Between a drone's motor and its propeller we need a piece that lifts the blades clear and passes on 7 N m of torque. It stands on the motor's flat top (z = 0), which is solid only out to a radius of 24 mm, with cooling windows beyond; the propeller's 44 mm hub rests on it at z = 12, an 11.96 mm shaft runs through both, and one central screw clamps them. Two 4 x 20 mm pins, 14 mm either side of the axis, must reach 3.5 mm into the motor and 4.5 mm into the hub. Yearly need is 600, outdoors in chemical spray, and every gram counts, since the aircraft hovers near its power limit.

A round spacer with a true bore and parallel faces is a turning job, in 6061-T6 for its weight.

The foot is 42 mm across, inside the 24 mm radius where the motor's windows begin. After 3 mm it widens to 50 mm, so the whole 44 mm hub is supported. The bore is 12 mm and slides on the shaft.

The pins are pressed into 3.97 mm holes, 0.03 tight, and so stay here when the propeller comes off. Each carries 7 / (2 x 0.014) = 250 N, over 12 mm of length in this piece.

Material between the pins does little, so four flat-floored pockets, 11 mm across and 10 deep, are milled from below on the pins' circle. They take out about 10 g and leave a 2 mm roof under the hub and 2.5 mm of wall round the bore. An end mill cuts them, as the point of an 11 mm twist drill, 3.3 mm long, would break through that roof. From below, the motor's top covers them.

The part in OpenSCAD (millimetres):

```openscad
/* Prop adapter. */

$fn = 96;

EPS = 0.01;
SIDES = [1, -1];
LEAD_IN = 0.5;
PIN_PRESS = 0.03;
MOTOR_BEARING = [12, 24, 6, 15.8];  // 6901: bore, outside, width, inner ring
SHAFT_D = MOTOR_BEARING[0];
ADAPTER_H = 12;
ADAPTER_DS = [42, 50];
DRIVE_PIN_R = 14;
DRIVE_PIN = [4, 20];
// milled from below with flat floors, on the pins' circle
ADAPTER_POCKET = [11, 10];
ADAPTER_POCKET_ANGLES = [60, 120];

PROP_ADAPTER = [
    [SHAFT_D / 2 + LEAD_IN, 0],
    [ADAPTER_DS[0] / 2, 0],
    [ADAPTER_DS[0] / 2, 3],
    [ADAPTER_DS[1] / 2, ADAPTER_H - 1.5],
    [ADAPTER_DS[1] / 2, ADAPTER_H],
    [SHAFT_D / 2, ADAPTER_H],
    [SHAFT_D / 2, LEAD_IN]
];

module drill(angle, d, depth) {
    rotate([0, 0, angle])
        translate([DRIVE_PIN_R, 0, -EPS])
            cylinder(d = d, h = depth + EPS);
}

module adapter() {
    difference() {
        rotate_extrude()
            polygon(PROP_ADAPTER);

        for (angle = [0, 180])
            drill(angle, DRIVE_PIN[0] - PIN_PRESS, ADAPTER_H + EPS);

        for (s = SIDES, angle = ADAPTER_POCKET_ANGLES)
            drill(s * angle, ADAPTER_POCKET[0], ADAPTER_POCKET[1]);
    }
}

adapter();
```
